- Closes the lower front corner of a circuit breaker's nose and stops the handle at OFF.
- Datum: handle axis; F forward, D down, widths about the case's middle.
- Outer faces to continue: front at F 4.0, underside at D 14.0, 17.8 wide, starting at F −16.8.
- Two half shells close from the sides. Their seats lie at F 2.85 and D 12.85.
- The shell's lower wall has its inner face at D 11.6 and a slot at F −9.1, 1.3 long and 8.1 wide. Behind F −11.1 the wall is thicker.
- Handle drum: radius 6.1, 10.4 wide. The shell's front opening for it is 10.8 wide and ends at D 7.7.
- The handle's neck, 4.3 thick, must stop 42° below straight ahead. A finger can press it on the stop with 31 N.
- Keep hot gas in: gap to the drum under 0.5.
- Live parts behind; indoor use. 2,000,000 a year.

The cap is an angle 1.1 mm thick, moulded in flame-retardant nylon because live parts lie behind it.

**Stop.** Its front leg ends 6.5 mm below the handle axis. There its outer corner meets the neck's flank at 42°.

**Hold.** There are no screws or snaps. A T-rib, 8 mm wide with a 1.2 mm stem, lies in the shells' slot and is trapped when they close. Its head is 3 mm long and stays clear of the thicker wall. The stop's 31 N has a downward part of 23 N, which the leverage would raise to 23 x 20.75 / 7.65 = 62 N at the rib. Over 9.6 mm² that is 6.5 MPa. The underside ahead of the rib is weaker: it would bend with up to 23 x 12.5 / (17.8 x 1.1² / 6) = 80 MPa. It is spared this, because after 0.2 mm of give the lip behind the front leg rests on the edge of the shells' opening at D 7.7. The lip's root, 10.6 mm wide and 0.95 mm thick, then sees at most 23 x 1.3 / (10.6 x 0.95² / 6) = 19 MPa, which the nylon bears.

**Gas.** The bare edge would leave 1 mm to the drum. A lip behind it, 10.6 mm wide, closes this to 0.25 mm.

The sides taper by 0.6° from the middle, so the cap leaves a mould parted there.

The model, in FreeCAD:

```python
"""Lower cap.

x runs forward from the rail, y down from the breaker's middle, z across from the case's middle.
The handle axis lies at x 60.5, y 8.5; HUB alone counts y upwards.
"""

import math

import FreeCAD as App
import Part
from FreeCAD import Vector

HALF = 8.9
RIB = 1.2
DRAFT = 0.6
PLAY = 0.05
NOSE, FRONT, CAP_START, CAP_WALL = 22.5, 64.5, 43.7, 1.1  # nose 45 high for the DIN 43880 panel window
NOSE_IN = 20.1
FRONT_IN = 62.1
CAP_RIBS, CAP_RIB_HALF, CAP_BARB = {1: 47.8, -1: 51.4}, 4, 0.9  # T-ribs of the upper and the lower cap
HUB = (60.5, -8.5)
DRUM_HALF = 5.2
GAP = 6.5


def outline(points, z, inset):
    """A flat wire through counterclockwise corners (x, y) or (x, y, radius), moved inwards by the inset."""
    corners = [Vector(p[0], p[1], z) for p in points]
    bends = []
    for i, p in enumerate(points):
        a = (corners[i] - corners[i - 1]).normalize()
        b = (corners[(i + 1) % len(corners)] - corners[i]).normalize()
        corner = corners[i] + Vector(-a.y - b.y, a.x + b.x, 0) * (inset / (1 + a.dot(b)))
        if len(p) == 3:
            # an outer round shrinks with the inset, an inner one grows
            radius = p[2] - inset if a.cross(b).z > 0 else p[2] + inset
            turn = a.getAngle(b) / 2
            reach = radius * math.tan(turn)
            middle = corner + (b - a).normalize() * (radius / math.cos(turn) - radius)
            bends.append((corner - a * reach, middle, corner + b * reach))
        else:
            bends.append((corner,))

    edges = []
    for i, bend in enumerate(bends):
        edges.append(Part.LineSegment(bends[i - 1][-1], bend[0]).toShape())
        if len(bend) == 3:
            edges.append(Part.Arc(*bend).toShape())
    return Part.Wire(edges)


def rise(z0, z1, points):
    """Extrudes the outline from z0 to z1, narrowing by the draft."""
    inset = abs(z1 - z0) * math.tan(math.radians(DRAFT))
    return Part.makeLoft([outline(points, z0, 0), outline(points, z1, inset)], True, True)


edge = GAP - HUB[1]
rib = CAP_RIBS[-1]

x, y, head, back = FRONT - CAP_WALL, NOSE - CAP_WALL, NOSE_IN - PLAY, FRONT_IN - PLAY
tee = [(RIB / 2, y + 0.5), (RIB / 2, head), (RIB / 2 + CAP_BARB, head), (RIB / 2 + CAP_BARB, head - 1)]
solids = []
for s in (1, -1):
    solids.append(rise(0, s * HALF, [(CAP_START + PLAY, y), (x, y, 0.7), (x, edge), (FRONT, edge), (FRONT, NOSE, 0.8), (CAP_START + PLAY, NOSE)]))
    solids.append(rise(0, s * CAP_RIB_HALF, [*[(rib - u, v) for u, v in tee], *[(rib + u, v) for u, v in tee[::-1]]]))
    solids.append(rise(0, s * (DRUM_HALF + 0.1), [(x + 0.5, edge + PLAY), (x + 0.5, edge + 1), (back - RIB, edge + 1), (back - RIB, edge - 0.1), (back + 0.6, edge - 0.45), (x - 0.2, edge + PLAY)]))
part = solids[0].multiFuse(solids[1:]).removeSplitter()
sides = [e for e in part.Edges if abs(abs(e.CenterOfMass.z) - HALF) < 1e-4]
part = part.makeFillet(0.25, sides)

result = part
Part.show(result)
```
